Wanted: a lining for the place where a carbon spring rod enters a hard laminate, in a leg brace that flexes at every step.

- The rod is 12.7 mm in diameter. A second one runs parallel, 18 mm between centres, with the same lining.
- The laminate's mouth is 14.9 mm in diameter and is packed solid to 20 mm depth.
- Each rod has such a mouth at both ends. At the upper one the laminate's face is flat only to 5 mm ahead of the rod's axis; further forward it rises away from the mouth's plane.
- At each step the rod presses sideways in the mouth with about 3 kN, and with nearly twice that in a rare hard landing. A hard edge would split it.
- The part must also keep dirt and water out of the joint, and ease the step from laminate to rod.
- It goes onto the rod before the laminate is laid round it.
- Sweat, rain and mud; about 90 loadings a minute.
- Four per brace, 1,200 a year.

The rod needs a seat that gives a little but isn't squeezed out. I choose polyurethane of 95 Shore A, at the hard end of the rubbery grades. It must be an ether type: ester types break down in warm wet. At 1,200 a year, one simple two-plate mould pays, parted under the collar.

The sleeve reaches 12 mm into the mouth, well inside the packed depth. Over that length, 3 kN on a 12.7 mm rod is a mean pressure of about 20 MPa. The peak at the edge is higher, and its life has to be tested. The wall is 1 mm: bore 12.8 mm for a film of glue on the rod, outside 14.8 mm for resin in the mouth.

Outside, a collar covers the joint. It is 17 mm across, which leaves 1 mm to the neighbouring collar. From a 0.5 mm rim it tapers to 13.8 mm at 3 mm height, so it sheds dirt and ends softly on the rod.

At the two upper mouths the collar alone doesn't cover the joint. It reaches 8.5 mm ahead of the rod's axis, but the laminate's face is flat only to 5 mm, which leaves a gap of about 2 mm under the collar's front. A smaller collar is no cure, since the mouth's own edge lies 7.45 mm ahead. A lip moulded on to fill the gap would foul the flat face at the lower mouths.

So I fill the gap with flexible polyurethane sealant, once the laminate is cured and trimmed. The faces are roughened and wiped, and the bead fills the 1.1 mm from the sleeve out to the collar's rim. It keeps dirt and water out and gives with the bush, and one bush still serves all four mouths. The bead's life has to be tested along with the bush's; one that cracks or comes loose is cut out and renewed.

The part in CadQuery (millimetres):

```python
"""Rod bush. Polyurethane of 95 Shore A. Lines a boss's mouth, and spreads the rod's bearing over the packing."""

import cadquery as cq

ROD_D = 12.7  # half-inch stock
FILM = 0.1  # room on the diameter for glue on the rod, and as much again for resin in the mouth
SEAT_WALL = 1  # of the bush
ROD_BUSH_LENGTH = 12
COLLAR_D, COLLAR_TOP_D, COLLAR_HEIGHT = 17, 13.8, 3  # the bush ends in a taper round the rod; at the upper mouths sealant fills the gap under the collar's front
SOCKET_D = ROD_D + 2 * FILM
SEAT_D = SOCKET_D + 2 * SEAT_WALL

bore, outside = (ROD_D + FILM) / 2, (SEAT_D - FILM) / 2
bush = (
    cq.Workplane("XZ")
    .polyline([(bore, -ROD_BUSH_LENGTH), (outside, -ROD_BUSH_LENGTH), (outside, 0), (COLLAR_D / 2, 0), (COLLAR_D / 2, SEAT_WALL / 2),
               (COLLAR_TOP_D / 2, COLLAR_HEIGHT), (bore, COLLAR_HEIGHT)])
    .close()
    .revolve(360, (0, 0), (0, 1))
)

result = bush
```
